A levelled aluminium plate rests on three hardened balls. Two of them fix its position; under the third it must be held in height only and stay free to shift sideways by a few tenths. This part takes that third ball. Everything is measured from the plate's underside: a bore of 16 H7 goes 4 deep, with a 10 hole on through the plate behind it, and the ball, 7 across, has its centre 1.5 below the underside. Nothing may stand proud of that face. The ball presses with about 55 N in use and up to 190 N when someone leans on the platform's corner. It is greased and works in clean air. One goes into each lift, so 150 a year.

A ball on a flat touches at almost a point. At 55 N on a 3.5 radius the peak pressure is about 2.2 GPa, which would sink into the aluminium plate. So the seat is a separate button of 420 stainless, turned, hardened and ground outside. At 190 N the pressure rises to about 3.3 GPa and may leave a slight mark; that needs a test.

The button is 16.03 across for a press fit and 4 thick to lie flush, with a 0.5 chamfer to start it in the bore.

The ball's top lies 2 inside the face, so the flat is the floor of a recess 2 deep. The recess is 9 across, and at its mouth the ball measures 6.3, which leaves about 1.3 all round for sideways shift. The remaining 2 floor spans the 10 hole at roughly 80 MPa under the full load.

The model, in FreeCAD:

```python
"""Flat seat."""

import FreeCAD as App
import Part
from FreeCAD import Vector

LEAD_IN = 0.5
PLATE_X = 434.5
BALL_R = 3.5
BALL_X = 433
SEAT_D = 16
SEAT_T = 4
FLAT_SEAT_D = 9
SEAT_FIT, SEAT_BALL = SEAT_D + 0.03, BALL_X - PLATE_X  # pressed in; the ball's centre, from a seat's face


def rod(d, low, high):
    return Part.makeCylinder(d / 2, high - low, Vector(0, 0, low))


def edges_at(shape, z):
    return [e for e in shape.Edges if abs(e.CenterOfMass.z - z) < 1e-4]


def seat_blank():
    """A hard button for a levelling screw's ball, pressed flush into the levelled plate."""
    blank = rod(SEAT_FIT, 0, SEAT_T)
    return blank.makeChamfer(LEAD_IN, edges_at(blank, SEAT_T))


seat = seat_blank().cut(rod(FLAT_SEAT_D, 0, SEAT_BALL + BALL_R))
seat = seat.makeFillet(LEAD_IN, edges_at(seat, SEAT_BALL + BALL_R))

result = seat
Part.show(result)
```
